Closing the rear of a 100 mm square motor housing, whose sides are crowned to radius 650 and whose corners are recessed to radius 7.2 about mounting bolts on a 115 circle, this part carries the rear bearing, a holding brake and the rear cover, 12,000 times a year, at about 100 °C and sealed to IP65. Measured rearward from the housing's end face, it enters a 92.5 bore 6.5 deep and is tied by M5 screws at (44.7, -29) and each quarter turn; the 47 x 14 bearing starts at -6, must slide, carries 150 N and is pushed forward by a 90 N wave washer 2.2 high, and the shaft behind it is 19.6 thick. The cover's joint lies at 6, with a 76.5 bore 8.5 deep and M3 screws on the diagonals at radius 44; the 70 mm brake seats at 13 with M4 screws on the diagonals at radius 31, gives 8 N m and 14.4 W of heat, and its 4.6 x 3.4 plug must pass through, 31.5 above the axis, before a slit grommet with an 8 mm head, made for a 6 mm hole in a 1.5 mm wall, closes the way round its leads.

Ribs, bosses and two stepped spigots in one piece suit a die casting in A380, with only seats and joints turned. The plate is 6 mm thick and follows the housing's outline.

The front spigot is 92.46 across and the rear platform 76.46, each with an O-ring groove. The bearing's bore is 47.02, so the ring slides, and it runs to 10.2: bearing plus washer. A 21 mm hole clears the shaft.

The platform ends in a flat seat at 13 that draws the brake's heat. A rim 1 mm high, bored 70.1, centres the brake. From the front, pockets in two depths thin the casting to about 3 mm, or 2 mm behind the O-ring grooves, and leave ribs on the diagonals, where the screws of brake and cover need depth. The brake's plug has a 5.7 mm diagonal and passes a 6 mm hole, counterbored to leave a 1.5 mm wall for a grommet.

The model, in CadQuery:

```python
"""Rear shield."""

import math
import cadquery as cq

PITCH = {2.5: 0.45, 3: 0.5, 4: 0.7, 5: 0.8, 8: 1.25}
CLEARANCE = {2.5: 2.9, 3: 3.4, 4: 4.5, 5: 5.5}
DRILL_POINT = 140
LEAD_IN = 0.5
COVER_THREAD = 5.8
BRAKE_THREAD = 11.2
SPIGOT_PLAY = 0.04  # comes off each spigot
STOCK = 0.6  # on the machined faces of the die castings
DRAFT_OUT, DRAFT_IN = 2, 3
GROOVE_W = 2
GROOVE_DEEP = 1.15
GROOVE_AT = 2.5
FRAME = 100
BOLT_CIRCLE = 115
BOLT_AT = BOLT_CIRCLE / 2 * math.cos(math.radians(45))
TIE_AT = (44.7, 29)
TIE_M = 5
SPIGOT_L = 6
SPIGOT_WALL = 3
BOSS_WALL = 3.6
CROWN_R = 650
CORNER_RECESS_R = 7.2
EDGE_R = 3
REAR_SPIGOT_D = 92.5
SHIELD_T = 6
PLATFORM_D, PLATFORM_H = 76.5, 7  # centres the cover and carries the brake
BRAKE_PILOT, BRAKE_PLAY = 1, 0.1  # the platform's rim centres the brake
REAR_BEARING, REAR_SEAT_PLAY = (20, 47, 14), 0.02  # 6204, slides in its seat
WAVE_HIGH = 2.2
WAVE_SEAT = REAR_BEARING[2] - SPIGOT_L + WAVE_HIGH
SHIELD_HOLE, SHIELD_WALL, SHIELD_RIB, SHIELD_RIB_TOP = 21, 3, 7.5, -2.2
LEAD_HOLE_D, LEAD_HOLE_R, LEAD_SINK_D = 6, 31.5, 8.4  # the brake's plug passes it, before the slit grommet goes in
GROMMET_WALL = 1.5
COVER_SCREW_R = 44
COVER_M = 3
BRAKE_D = 70
BRAKE_SCREW_R = 31
BRAKE_M = 4


def tan(degrees):
    return math.tan(math.radians(degrees))


def turned(point, degrees):
    c, s = math.cos(math.radians(degrees)), math.sin(math.radians(degrees))
    return point[0] * c - point[1] * s, point[0] * s + point[1] * c


def ring_of(point, count=4, start=0):
    return [turned(point, start + 360 / count * k) for k in range(count)]


REAR_TIES = ring_of((TIE_AT[0], -TIE_AT[1]))
COVER_SCREWS, BRAKE_SCREWS = ring_of((COVER_SCREW_R, 0), start=45), ring_of((BRAKE_SCREW_R, 0), start=45)


def half_section(*corners, angle=360):
    """An outline in radius and height, revolved about z from the x axis on."""
    return cq.Workplane("XZ").polyline(corners).close().revolve(angle, (0, 0, 0), (0, 1, 0))


def drilled_depth(size, thread):
    return round(thread + 1.5 * PITCH[size] + 0.1, 1)


def tapped_hole(size, thread):
    """The room of a drilled hole, from z = 0 down, tapped with size to the depth of thread."""
    r, deep = (size - PITCH[size]) / 2, drilled_depth(size, thread)
    return half_section((0, 0), (0, -deep - r / tan(DRILL_POINT / 2)), (r, -deep), (r, -thread), (size / 2, -thread), (size / 2, 0))


def spigot(d, root, way, length):
    """Corners of a spigot with its O-ring groove, from the root to the tip."""
    r, floor = (d - SPIGOT_PLAY) / 2, d / 2 - GROOVE_DEEP
    steps = [(r, 0), (r, GROOVE_AT), (floor, GROOVE_AT), (floor, GROOVE_AT + GROOVE_W), (r, GROOVE_AT + GROOVE_W), (r, length - LEAD_IN), (r - LEAD_IN, length)]
    return [(radius, root + way * z) for radius, z in steps]


def frame_outline():
    """Four crowned sides, with each corner recessed about its mounting bolt."""
    recess = BOLT_AT - CORNER_RECESS_R
    side = math.sqrt(CROWN_R**2 - recess**2) - CROWN_R + FRAME / 2
    middle = BOLT_AT - CORNER_RECESS_R * math.cos(math.radians(45))
    path = cq.Workplane("XY").moveTo(side, -recess)
    for angle in (0, 90, 180, 270):
        path = (
            path.threePointArc(turned((FRAME / 2, 0), angle), turned((side, recess), angle))
            .lineTo(*turned((BOLT_AT, recess), angle))
            .threePointArc(turned((middle, middle), angle), turned((recess, BOLT_AT), angle))
            .lineTo(*turned((recess, side), angle))
        )
    return cq.Sketch().face(path.close().val()).vertices(">X or <X or >Y or <Y").fillet(EDGE_R)


def drafted_pocket(outside, inside, rib, high, radius=2.5):
    """The room between two ribs along x and y, from z = 0 up, with its sides leaning in."""
    lean = high * tan(DRAFT_IN)
    room = (
        cq.Workplane("XY")
        .polyline([(rib / 2, rib / 2), (FRAME, rib / 2), (FRAME, FRAME), (rib / 2, FRAME)])
        .close()
        .extrude(high, taper=DRAFT_IN)
        .intersect(half_section((inside, 0), (outside, 0), (outside - lean, high), (inside + lean, high)))
    )
    # each corner is a sector of a cone, between the points where it touches the sides
    side = rib / 2 + radius
    outer, inner = outside - radius, inside + radius
    outer_x, inner_x = math.sqrt(outer**2 - side**2), math.sqrt(inner**2 - side**2)
    outer_turn, inner_turn = math.degrees(math.asin(side / outer)), math.degrees(math.asin(side / inner))
    for x, y, start, sweep in (
        (outer_x, side, -90, 90 + outer_turn),
        (side, outer_x, 90 - outer_turn, 90 + outer_turn),
        (inner_x, side, 180 + inner_turn, 90 - inner_turn),
        (side, inner_x, 180, 90 - inner_turn),
    ):
        sharp = half_section((0, 0), (2 * radius, 0), (2 * radius, high), (0, high), angle=sweep)
        rounded = half_section((0, 0), (radius, 0), (radius - lean, high), (0, high), angle=sweep)
        room = (
            room.cut(sharp.rotate((0, 0, 0), (0, 0, 1), start).translate((x, y, 0)))
            .union(rounded.rotate((0, 0, 0), (0, 0, 1), start).translate((x, y, 0)))
        )
    return room


def shield_casting():
    """The die parts on the front face."""
    front, back, top = -SPIGOT_L - STOCK, SHIELD_T + STOCK, SHIELD_T + PLATFORM_H + STOCK
    boss = REAR_BEARING[1] / 2 + BOSS_WALL
    ring_in, ring_out, platform = REAR_SPIGOT_D / 2 - SPIGOT_WALL - 0.3, REAR_SPIGOT_D / 2 + STOCK, PLATFORM_D / 2 + STOCK
    casting = (
        cq.Workplane("XY", origin=(0, 0, -STOCK))
        .placeSketch(frame_outline())
        .extrude(SHIELD_T + 2 * STOCK, taper=DRAFT_OUT)
        .union(half_section((0, 0), (ring_out, 0), (ring_out - 0.25, front), (ring_in + 0.2, front), (ring_in, SHIELD_RIB_TOP), (boss + 0.2, SHIELD_RIB_TOP), (boss, front), (0, front)))
        .union(half_section((0, back), (platform, back), (platform - 0.3, top + BRAKE_PILOT), (0, top + BRAKE_PILOT)))
    )
    # four pockets in two depths leave the ribs that carry the screws of brake and cover
    for outside, inside, rib, start, floor in ((ring_in - 0.3, boss + 0.25, SHIELD_RIB, SHIELD_RIB_TOP, SHIELD_T - SHIELD_WALL),
                                               (PLATFORM_D / 2 - SHIELD_WALL + 0.2, boss + 0.55, SHIELD_RIB + 1, SHIELD_T - SHIELD_WALL, SHIELD_T + PLATFORM_H - SHIELD_WALL)):
        pocket = drafted_pocket(outside, inside, rib, floor - start).translate((0, 0, start))
        for angle in (45, 135, 225, 315):
            casting = casting.cut(pocket.rotate((0, 0, 0), (0, 0, 1), angle))
    floor = SHIELD_T + PLATFORM_H - SHIELD_WALL
    return casting.edges(cq.selectors.BoxSelector((-FRAME, -FRAME, floor - 0.01), (FRAME, FRAME, floor + 0.01))).fillet(0.6)


def shield_bearing_cut():
    """Bored outline of the sliding bearing's seat and the shaft's passage."""
    r = (REAR_BEARING[1] + REAR_SEAT_PLAY) / 2
    return [(r + LEAD_IN, -SPIGOT_L), (r, -SPIGOT_L + LEAD_IN), (r, WAVE_SEAT), (SHIELD_HOLE / 2, WAVE_SEAT), (SHIELD_HOLE / 2, SHIELD_T + PLATFORM_H + 1)]


def shield_brake_cut():
    """Bored outline of the brake's seat."""
    r, top = (BRAKE_D + BRAKE_PLAY) / 2, SHIELD_T + PLATFORM_H
    return [(r + 0.3, top + BRAKE_PILOT), (r, top + BRAKE_PILOT - 0.3), (r, top), (SHIELD_HOLE / 2 - 0.5, top)]


top = SHIELD_T + PLATFORM_H
shield = (
    shield_casting()
    .cut(half_section((FRAME, 0), *spigot(REAR_SPIGOT_D, 0, -1, SPIGOT_L), *shield_bearing_cut(), (0, top + 1), (0, -10), (FRAME, -10)))
    .cut(half_section((FRAME, SHIELD_T), *spigot(PLATFORM_D, SHIELD_T, 1, PLATFORM_H + BRAKE_PILOT), *shield_brake_cut(), (0, top), (0, 20), (FRAME, 20)))
    .copyWorkplane(cq.Workplane("XY", origin=(0, 0, top + BRAKE_PILOT)))
    .pushPoints(REAR_TIES)
    .hole(CLEARANCE[TIE_M])
    .pushPoints([(0, LEAD_HOLE_R)])
    .cboreHole(LEAD_HOLE_D, LEAD_SINK_D, BRAKE_PILOT + SHIELD_WALL - GROMMET_WALL)
)
for x, y in COVER_SCREWS:
    shield = shield.cut(tapped_hole(COVER_M, COVER_THREAD).translate((x, y, SHIELD_T)))
for x, y in BRAKE_SCREWS:
    shield = shield.cut(tapped_hole(BRAKE_M, BRAKE_THREAD).translate((x, y, top)))

result = shield
```
